We need 100,000 a year of a folding toy's left hind leg, which turns through 126° in all and is also the front wing of the car that the toy becomes. From the chassis wall on the hip axis, a tapered bore runs from a collar 11.2 mm across and 2.5 mm proud (8.4 mm at its mouth) to a bearing face 9.2 mm inside (8.1 mm); a 1.5 mm keeper drops in behind that face, and a screw well begins at 12.9 mm. A fixed stop 2.4 mm high and 32° wide reaches 8 mm radius, and a sprung pawl at 7.5 mm radius, with 35° flanks, clicks 0.9 mm deep every 42°. In the car, the pawl stands ahead of the hip, 10° below level, and the middle of the stop is opposite it; a 24 mm wheel on a knurled 2 × 16 mm pin (2.2 mm over the knurl) sits 2.1 mm ahead of the hip and 2.0 mm above, its back 13.1 mm outside the wall; standing, turned 84° on a body pitched 9° head up, the hip is 26.6 mm above the floor, and the wheel must stand a 90 N pull along its pin.

With the wheel's axle only 2.9 mm from the hip, a pull on the wheel runs almost straight along the pivot. A moulded journal can take it, so the whole leg is one ABS injection moulding, pulled along the axis, with jaws that form the neck.

The journal fills both bearings and ends in a 5 mm neck for the keeper and a flange 1.8 mm long. A 2.6 mm core keeps it from sinking. At the neck, 90 N on the remaining 14 mm² is about 6 MPa.

The wheel pin's blind 1.97 mm hole lies inside the journal's root, and a second core beside it thins the plastic there. A ring of 6.1 to 8.3 mm radius surrounds the chassis's collar. It has four notches for the pawl and a long gap in which the fixed stop runs. Four ribs tie the journal and the wheel's boss to this ring.

Outside, the thigh is the car's wing, with an arch of 12.7 mm radius round the wheel. The heel reaches 29.6 mm from the hip, which brings it to the floor.

The part in CadQuery (millimetres):

```python
"""Left hind leg, as it lies in the car. It is drawn about the hip, y forward and z up;
x runs outward from the toy's middle, so the chassis wall is at x = 16.8."""

import math
import cadquery as cq

WALL, THIN_WALL = 1.5, 1.2
DRAFT = 1
BORE_DRAFT = 0.7
BEVEL = 0.6  # on the edges of the facets, in place of a round
GAP = 0.4  # between a limb and the body
LEAD_IN = 0.3  # at the mouths of bores and the ends of journals
X = cq.Vector(1, 0, 0)
HIP = (48, 9.5)  # behind the wheel
FRONT_AXLE = (50.1, 11.5)
CLICK = 42  # degrees from one notch of a leg to the next
LEG_TRAVEL = 3 * CLICK
WAIST_X = 16.8
HIND_BASE = 15.5
PANEL_DEEP = 0.4
RIB_THICK = 1.1
JOURNAL_D = 7.85
RING_IN, RING_OUT = 6.1, 8.3
RAMP, NOTCH_DEEP, NOTCH_RS = 35, 0.9, (5.7, 9.4)
NOSE_TIP = 0.6
STOP_WIDE, STOP_LONG = 32, 2.4  # its width in degrees
HIP_BEARING_X, PAWL_AT, STOP_AT, STOP_R = 7.6, -10, 170, 8  # the lug is on the chassis
NECK_D = 5
FLANGE_LONG = 1.8
KEEPER_THICK = 1.5
KEEPER_PLAY = 0.2
HIP_CORE_D, HIP_CORE_OFF = 2.6, 1.1
WHEEL_PIN = (2, 16, 4, 0.8)
GRIP = 0.03
END_PLAY = 0.25
WHEEL_D = 24
WHEEL_X = 29.9
HUB_LONG = 7.6
ARCH_R, ARCH_X = WHEEL_D / 2 + 0.7, WHEEL_X - 0.8
HIND_ARCH = [(36.8, 14.3), (32, 15.1), (26, 16.2), (14, 16.8)]
AXLE_BOSS_D = 5
HIND_RIM = [(WAIST_X + GAP, -60), (WAIST_X + GAP, 10), (19, 26), (19, 60)]  # (x, y)
WING = [(15, [(26.6, 7.3), (17, 15.8), (4, 20.2), (-7, 19.8), (-20, 13)]),
        (23, [(24.8, 7.1), (15.8, 14.8), (4, 18.9), (-6.6, 18.6), (-19.6, 12.6)]),
        (29, [(22.2, 6.9), (14.4, 13.2), (3.6, 16.6), (-6, 16.4), (-18.6, 11.6)]),
        (33, [(15.8, 6.7), (10.8, 10.8), (3, 13.2), (-4.6, 12.8), (-11, 9)])]
WING_FOOT = 2.5
WING_NOTCH, WING_NOTCH_Z = [(16, 2), (19.6, 3.8), (20.6, 8), (20.6, 13.6), (17, 16.6)], 11  # in its inner edge, in plan
BUMPER = [(31.2, 21.6, 8.2), (20, 26.6, 7.9), (33.2, 18.2, 1), (33.4, 12, -5), (31.4, 21.2, -4.6), (20, 26.4, -4), (32.8, 12.6, 8.2)]
BUMPER_CREASE = [(30.6, 23.4, 4.4), (20, 28.3, 2.2), (31, 20.6, 6.9), (20, 26.2, 6.6), (32.2, 20.2, 0.2), (20, 26.2, -1), (32.2, 17.6, 4)]
INTAKE = [(17.4, -0.1), (20.6, -0.9), (20.4, -2.2), (18.6, -2.2)]
BUMPER_LIP = [(35, 14.2, -6.3), (35, 14.2, -3.4), (32.3, 23.2, -2.6), (32.6, 23.8, -5.4), (20.4, 30.2, -4.5), (20.4, 30.2, -1.5), (34.6, 17, -3)]
HIND_HEEL = [(29.1, -16.3, 15.3), (30.6, -21.7, 11.5), (31.8, -21.7, 5.5), (33.4, -14.4, 4.4), (31.8, -9, 12), (29.9, -24, 1.6), (32.4, -9, -0.3), (30.6, -19, -0.3)]
HIND_FOOT = [(28.4, -22.4, 19.4), (28.9, -12, 13), (29.2, -29, 6), (29.4, -26.4, 2.2), (29.5, -19.6, 0.2), (29.6, -16, 5)]
HIND_TOE = [(-22, 20.3), (-20.8, 20.8), (-14, 16), (-17, 11), (-24.2, 14.4)]
HIND_TOE_TOPS, HIND_TOE_STEP = (28.2, 24.6, 21), (0.25, 0.65)  # steps between the toes in place of grooves
HIND_SLOT = [(-25.9, 5.2), (-24.2, 4.4), (-22.7, 9.8), (-24.3, 10.8)]
HIND_PLATE = [(-16, 0.6), (-5, -5.6), (20, -5.2), (20, 5), (14, 10), (-16, 10)]
HIP_RIBS = (135, 225, 315)  # from the journal to the ring
HIND_ARCH_ENDS = [(37, -15, 4), (37, 18, 2.5), (34, -15, 0.3), (33.6, 20, -3), (37, -18, 22), (37, 22, 22)]


def slope(angle):
    return math.tan(math.radians(angle))


def turned(point, angle):
    """A point (y, z) turned about x."""
    c, s = math.cos(math.radians(angle)), math.sin(math.radians(angle))
    return point[0] * c - point[1] * s, point[0] * s + point[1] * c


def level(outline, x):
    """An outline (y, z) as corners at x."""
    return [(x, *p) for p in outline]


def rod(at, d, start, end, draft=0.0):
    """A cylinder along x about (y, z), d across at its start; it narrows by draft."""
    origin, along, length = cq.Vector(start, *at), X * math.copysign(1, end - start), abs(end - start)
    if draft:
        return cq.Workplane(obj=cq.Solid.makeCone(d / 2, d / 2 - length * slope(draft), length, origin, along))
    return cq.Workplane(obj=cq.Solid.makeCylinder(d / 2, length, origin, along))


def sector(radii, angles, start, end):
    """Part of a ring about x, between two radii and two angles; it narrows by DRAFT."""
    (inner, outer), (first, last) = radii, angles
    middle = (first + last) / 2
    return (
        cq.Workplane("YZ", origin=(start, 0, 0))
        .moveTo(*turned((outer, 0), first))
        .threePointArc(turned((outer, 0), middle), turned((outer, 0), last))
        .lineTo(*turned((inner, 0), last))
        .threePointArc(turned((inner, 0), middle), turned((inner, 0), first))
        .close()
        .extrude(end - start, taper=DRAFT)
    )


def lead_in(at, d, mouth, inward):
    """The chamfer at the mouth of a bore along x; inward: 1 or -1."""
    return rod(at, d + 2 * LEAD_IN + 0.2, mouth - 0.1 * inward, mouth + (LEAD_IN + 0.1) * inward, 45)


def wedge(tip_x, tip_wide, high, ys):
    """A detent's tooth or notch, which points along x and runs along y."""
    tip, root = tip_wide / 2, tip_wide / 2 + abs(high) / slope(RAMP)
    return (
        cq.Workplane("XZ", origin=(0, ys[0], 0))
        .polyline([(tip_x - high, -root), (tip_x, -tip), (tip_x, tip), (tip_x - high, root)])
        .close()
        .extrude(ys[0] - ys[1])
    )


def notch(face, deep, tip_wide, ys):
    """The notch in a face at x that a tooth seats in with both flanks, clear of its floor."""
    clear = 0.1
    return wedge(face + deep + clear, tip_wide - 2 * clear / slope(RAMP), deep + 2 * clear, ys)


def hull(corners):
    """The outward normals of the convex hull of these corners."""
    normals = []
    for i, a in enumerate(corners):
        for j, b in enumerate(corners[:i]):
            for c in corners[:j]:
                normal = (b - a).cross(c - a)
                if normal.Length < 1e-6:
                    continue
                normal = normal.normalized()
                high = [normal.dot(p - a) for p in corners]
                if max(high) < 1e-6:
                    normals.append(normal)
                elif min(high) > -1e-6:
                    normals.append(normal * -1)
    return normals


def outlines(planes):
    """The outline of each face of the convex body behind these planes (normal, distance)."""
    faces = []
    for normal, distance in planes:
        u = normal.cross(cq.Vector(0, 0, 1) if abs(normal.z) < 0.9 else X).normalized()
        v = normal.cross(u)
        ring = [normal * distance + u * a + v * b for a, b in ((-300, -300), (300, -300), (300, 300), (-300, 300))]
        for other, limit in planes:
            if other is not normal and ring:
                high, kept = [other.dot(p) - limit for p in ring], []
                for p, q, hp, hq in zip(ring, ring[1:] + ring[:1], high, high[1:] + high[:1]):
                    if hp <= 1e-7:
                        kept.append(p)
                    if min(hp, hq) < -1e-7 and max(hp, hq) > 1e-7:
                        kept.append(p + (q - p) * (hp / (hp - hq)))
                ring = kept
        faces.append([p for p, q in zip(ring, ring[1:] + ring[:1]) if (p - q).Length > 1e-5])
    return faces


def block(corners, pull, foot, inset=0.0, bevel=BEVEL):
    """A faceted lump with these corners, on drafted sides that run back against the pull to the level foot.
    Its edges are bevelled. With inset: the room that a wall of that thickness leaves in it."""
    corners, base, planes = [cq.Vector(*p) for p in corners], foot * pull.x, []
    for normal in hull(corners + [p - pull * (p.dot(pull) - base) for p in corners]):
        if abs(normal.dot(pull)) < slope(DRAFT):
            normal = ((normal - pull * normal.dot(pull)).normalized() + pull * slope(DRAFT)).normalized()
        if normal.dot(pull) > 0 and all((normal - n).Length > 1e-4 for n, _ in planes):
            planes.append((normal, max(normal.dot(p) for p in corners) - inset))
    floor = [(pull * -1, inset - base)]
    if bevel and not inset:
        sides = list(zip(planes, outlines(planes + floor)))
        for i, ((m, _), a) in enumerate(sides):
            for (n, _), b in sides[i + 1:]:
                edge = [p for p in a if any((p - q).Length < 1e-4 for q in b)]
                angle = math.degrees(m.getAngle(n))
                if len(edge) == 2 and (edge[0] - edge[1]).Length > 2 * bevel and angle > 25:
                    between = (m + n).normalized()
                    planes = planes + [(between, between.dot(edge[0]) - bevel / 2 * slope(min(angle, 100) / 2))]
    faces = [cq.Face.makeFromWires(cq.Wire.makePolygon(ring, close=True)) for ring in outlines(planes + floor) if len(ring) > 2]
    return cq.Workplane(obj=cq.Solid.makeSolid(cq.Shell.makeShell(faces)).fix())


HIND_HUB = (FRONT_AXLE[0] - HIP[0], FRONT_AXLE[1] - HIP[1])
HUB_ANGLE = math.degrees(math.atan2(HIND_HUB[1], HIND_HUB[0]))
WHEEL_PIN_X = WHEEL_X + HUB_LONG + END_PLAY  # under its head
AXLE_HOLE_X = WHEEL_PIN_X - WHEEL_PIN[1]  # the pin is pressed to this floor, which leaves the wheel its end play
AXLE_BOSS_X = AXLE_HOLE_X - THIN_WALL
JOURNAL_END = HIP_BEARING_X - KEEPER_THICK - FLANGE_LONG  # x of the inner end of the moulded journal


def journal(start, end):
    """A length of the leg's tapered journal, about its pivot."""
    return rod((0, 0), JOURNAL_D + 2 * (start - JOURNAL_END) * slope(BORE_DRAFT), start, end, -BORE_DRAFT)


def arch(hub, flare, ends, inset=0.0):
    """A wheel arch: a flared drum about the hub, ended by the facets of a block."""
    (lip, r), (root, foot) = flare[0], flare[-1]
    drum = (
        cq.Workplane("XY")
        .moveTo(root, foot - inset)
        .lineTo(root, 0)
        .lineTo(lip - inset, 0)
        .lineTo(lip - inset, r - inset - 0.5)
        .lineTo(lip - inset - 0.6, r - inset)
        .spline([(x, radius - inset) for x, radius in flare[1:]], includeCurrent=True)
        .close()
        .revolve(360, (0, 0, 0), (1, 0, 0))
    )
    form = drum.translate((0, *hub)).intersect(block(ends, X, root + 1 + inset, inset, 0))
    return form.cut(rod(hub, 60, ARCH_X - inset, 45)) if inset else form


def toes(outline, tops, step, foot, inset=0.0):
    """Three toes side by side, each a step ahead of the one outside it, so that they leave the mould."""
    for k, top in enumerate(tops):
        toe = [(y + k * step[0], z + k * step[1] * (z > min(p[1] for p in outline))) for y, z in outline]
        my, mz = (sum(p[i] for p in toe) / len(toe) for i in (0, 1))
        yield block(level(toe, top - 0.9) + level([(my + (y - my) * 0.85, mz + (z - mz) * 0.85) for y, z in toe], top), X, foot, inset, 0)


def wing(inset=0.0):
    """The thigh, which is the car's front wing."""
    wires = []
    for x, crest in WING:
        low, x = WING_FOOT + inset + (x - WING[0][0]) * 0.03, x - 0.7 * inset
        top = [X * x + cq.Vector(0, y, z) * (1 - inset / math.hypot(y, z)) for y, z in crest]
        ring = [top[-1], cq.Vector(x, top[-1].y + 1, low), cq.Vector(x, top[0].y - 1, low), top[0]]
        sides = [cq.Edge.makeLine(p, q) for p, q in zip(ring, ring[1:])]
        wires.append(cq.Wire.assembleEdges([cq.Edge.makeSpline(top), *sides]))
    return cq.Workplane(obj=cq.Solid.makeLoft(wires))


def wheel_well(hub, inset=0.0):
    return rod(hub, 2 * (ARCH_R + inset), ARCH_X - inset, 45, -DRAFT)


def hind_form(inset=0.0):
    form = wing(inset)
    for corners in (BUMPER, BUMPER_CREASE, HIND_HEEL, HIND_FOOT, level(HIND_PLATE, ARCH_X)):
        form = form.union(block(corners, X, HIND_BASE, inset))
    for toe in toes(HIND_TOE, HIND_TOE_TOPS, HIND_TOE_STEP, HIND_BASE, inset):
        form = form.union(toe)
    form = form.union(arch(HIND_HUB, HIND_ARCH, HIND_ARCH_ENDS, inset))
    if not inset:
        form = form.union(block(BUMPER_LIP, X, HIND_BASE))
        form = form.union(rod((0, 0), 2 * RING_OUT + 0.3, 16, ARCH_X - 0.3, DRAFT))
    return form.cut(wheel_well(HIND_HUB, inset))


def inside_hind():
    rim = cq.Workplane("XY", origin=(0, 0, -60)).polyline([*HIND_RIM, (-40, 60), (-40, -60)]).close().extrude(120)
    return rim.union(cq.Workplane("XY", origin=(0, 0, WING_NOTCH_Z)).polyline(WING_NOTCH).close().extrude(30 - WING_NOTCH_Z))


def ring_cuts():
    """The four notches of the leg's ring, and the gap in which the stop lug runs."""
    face, last = WAIST_X + GAP, STOP_AT + STOP_WIDE / 2
    cuts = [notch(face, NOTCH_DEEP, NOSE_TIP, NOTCH_RS).rotate((0, 0, 0), (1, 0, 0), PAWL_AT - k * CLICK) for k in range(4)]
    cuts.append(sector((RING_IN - 1, STOP_R + 1), (last - STOP_WIDE - LEG_TRAVEL, last), face - 0.1, face + STOP_LONG + 0.2))
    return cuts


def leg_shell(hub):
    """The leg's shell with its journal, detent ring and wheel boss."""
    face, end, floor = WAIST_X + GAP, JOURNAL_END, ARCH_X - WALL
    ring, bore = rod((0, 0), 2 * RING_OUT, face, 40, -DRAFT), rod((0, 0), 2 * RING_IN, face, 40, DRAFT)
    return (
        hind_form()
        .cut(hind_form(WALL).cut(ring.cut(bore)))
        .cut(inside_hind())
        .union(rod((0, 0), 2 * RING_OUT, face, floor, -DRAFT))
        .cut(rod((0, 0), 2 * RING_IN, face, floor, DRAFT))
        .union(journal(end + LEAD_IN, floor + 1))
        .union(rod((0, 0), JOURNAL_D, end + LEAD_IN, end, 45))
        # at the journal's root
        .union(rod((0, 0), JOURNAL_D + 2, floor + 0.1, floor - 0.9, 45))
        .union(rod((0, 0), JOURNAL_D + 2, floor + 0.1, floor + 1, -DRAFT))
        .union(rod(hub, AXLE_BOSS_D, AXLE_BOSS_X, ARCH_X - 0.6, -DRAFT))
        .union(rod(hub, AXLE_BOSS_D, ARCH_X - 1, WHEEL_X - END_PLAY, 10))
    )


def axle_hole(hub):
    return [rod(hub, WHEEL_PIN[0] - GRIP, AXLE_HOLE_X, WHEEL_X), lead_in(hub, WHEEL_PIN[0], WHEEL_X - END_PLAY, -1)]


def hip_groove():
    """For the keeper."""
    start = JOURNAL_END + FLANGE_LONG
    return rod((0, 0), JOURNAL_D + 2, start, start + KEEPER_THICK + KEEPER_PLAY).cut(rod((0, 0), NECK_D, 0, 20))


def hip_cores():
    """The journal is cored from its end, and from behind the wheel, beside the wheel's pin."""
    beside = turned((-HIP_CORE_OFF, 0), HUB_ANGLE)
    return [rod((0, 0), HIP_CORE_D, JOURNAL_END, AXLE_BOSS_X - 0.4, 0.5), rod(beside, HIP_CORE_D, ARCH_X + 0.1, AXLE_HOLE_X, DRAFT)]


def make_left_hind_leg():
    leg = leg_shell(HIND_HUB)
    leg = leg.cut(block(level(HIND_SLOT, 26), X * -1, 40, bevel=0))
    leg = leg.cut(block(level(INTAKE, 30), X * -1, 36, bevel=0).cut(block(BUMPER, X, HIND_BASE, PANEL_DEEP + 0.1)))
    # Ribs tie the wheel's boss and the journal to the ring
    for angle, half in [(HUB_ANGLE, 1.3), *((angle, RIB_THICK / 2) for angle in HIP_RIBS)]:
        tie = [turned((r, t), angle) for r in (3.6, RING_OUT - 1) for t in (-half, half)]
        leg = leg.union(block(level(tie, AXLE_HOLE_X), X * -1, ARCH_X - 1, bevel=0))
    for tool in [hip_groove(), *hip_cores(), *axle_hole(HIND_HUB), *ring_cuts()]:
        leg = leg.cut(tool)
    return leg


result = make_left_hind_leg()
```
